- One of two uprights in the moving stage of a forklift mast. Heights are from the floor, with the mast down.
- Carriage rollers, 69.4 in diameter and 32 wide (graded in 0.5 steps), run along its inner side. Their centres travel from 117 to 1792.
- On its outer side it carries two roller stubs with 40 mm spigots, at 120 and 410, to be welded in. Their rollers run in the fixed mast.
- A head plate lies on its top at 1840. The chassis below reaches up to 76.
- Load: the carriage presses its two rollers, 275 apart, with 16.8 kN each in opposite directions.
- Greased tracks, indoor dust, many lifts an hour.
- Needed: 300 a year.

A channel gives the carriage rollers two tracks and the stubs a flat back, so I saw it from hot-rolled mast profile in S355. Milling tracks into bar would cost far more at this length.

The section is 95.25 deep with flanges of 50.8, all 12.7 thick. That leaves 69.85 between the flanges, so a 69.4 roller runs 0.45 free, and the graded sizes take up the profile's tolerance. The roller couple is 16.8 kN × 275 mm = 4.6 kN m. With a section modulus of 54 100 mm³ the bending stress is 85 MPa.

The length is 1758, from 82 to 1840. The lowest roller's edge comes down to 82.3, so its track ends just below it, and the foot clears the chassis by 6 mm. Two holes of 40 take the stubs. They lie in the middle of the web, where bending stress is lowest.

CAD program (CadQuery, mm):

```python
"""Inner rail. Its foot lies on z = 0, which is 82 above the floor with the mast down."""

import cadquery as cq

INNER_RAIL = (95.25, 50.8, 12.7)
INNER_FOOT = 82
INNER_TOP = 1840
STUB_HOLE = 40
MAST_ROLLER_Z = (120, 410)


def rail_section(depth, flange, wall):
    """The corners of a channel with its back on y = 0."""
    half = [(depth / 2, 0), (depth / 2, flange), (depth / 2 - wall, flange), (depth / 2 - wall, wall)]
    return half + [(-x, y) for x, y in reversed(half)]


rail = (
    cq.Workplane("XY")
    .polyline(rail_section(*INNER_RAIL))
    .close()
    .extrude(INNER_TOP - INNER_FOOT)
)

stub_holes = (
    cq.Workplane("XZ")
    .pushPoints([(0, z - INNER_FOOT) for z in MAST_ROLLER_Z])
    .circle(STUB_HOLE / 2)
    .extrude(-INNER_RAIL[2])
)

result = rail.cut(stub_holes)
```
